One leg of each welding table, 300 a year, also carries the nameplate. The leg's upright stands on a 110 mm square foot plate and ends 682 mm above it, under a flange whose notches come within 56 mm of the leg's axis, and both plates are welded to it all round; at its foot it must clear an M24 nut, 42 mm across its corners, with a threaded stem rising up to 80 mm inside. It carries 12 kN and a bending moment of 100 N m at the top, and on one face, measured from its lower end and that face's centre line, 3.2 mm blind rivets hold the nameplate at 338 mm up and 19 mm to the right, and at 550 mm up and 19 mm to the left, seen from outside.

Square hollow section in S355 comes ready-made, so the upright only needs sawing to 682 mm with square ends, then two holes drilled in a jig.

A 100 x 100 mm section leaves 5 mm all round on the foot plate and 6 mm to the flange's notches, enough for a fillet weld at both ends. With a 4 mm wall, 92 mm is free inside, more than the nut needs. The section has about 1,495 mm² of steel: 12 kN gives 8 N/mm², and the bending adds about 2 N/mm². Stiffness and weld room govern here, not strength.

The rivet holes are 3.3 mm, a close fit for 3.2 mm rivets, and go through one wall only. Both lie well inside the flat part of the face, between the 8 mm corner radii.

The model, in FreeCAD:

```python
"""Drilled leg tube."""

import FreeCAD as App
import Part
from FreeCAD import Vector

HEIGHT = 865
BORE, PITCH = 28, 100  # weld table system 28: 28 +0.2/0 at 100
TUBE, TUBE_RADIUS = 100, 8
TUBE_WALL = 4  # EN 10219 hollow section
JOINT_DROP = PITCH + BORE / 2 + 1  # from the table's top to the flange's upper face: flange and its screw heads then lie between two rows of bores in the table's sides
HEAD_THICK = 8
FOOT_PLATE_THICK = 8
FOOT_PLATE_Z = 52
NAME_Z = 504
RIVETS = ((-19, 106), (19, -106))
RIVET_HOLE = 3.3
JOINT_Z = HEIGHT - JOINT_DROP
HEAD_Z = JOINT_Z - HEAD_THICK
TUBE_Z = FOOT_PLATE_Z + FOOT_PLATE_THICK
TUBE_LENGTH = HEAD_Z - TUBE_Z


def make_rounded_bar(size, radius):
    bar = Part.makeBox(size, size, TUBE_LENGTH, Vector(-size / 2, -size / 2, 0))
    corners = [e for e in bar.Edges if abs(e.BoundBox.ZLength - TUBE_LENGTH) < 0.01]
    return bar.makeFillet(radius, corners)


def make_leg_tube():
    outside = make_rounded_bar(TUBE, TUBE_RADIUS)
    inside = make_rounded_bar(TUBE - 2 * TUBE_WALL, TUBE_RADIUS - TUBE_WALL)
    return outside.cut(inside)


tube = make_leg_tube()
for y, z in RIVETS:
    # through the +x wall only
    start = Vector(TUBE / 2 - 2 * TUBE_WALL, y, NAME_Z - TUBE_Z + z)
    tube = tube.cut(Part.makeCylinder(RIVET_HOLE / 2, 3 * TUBE_WALL, start, Vector(1, 0, 0)))

result = tube
Part.show(result)
```
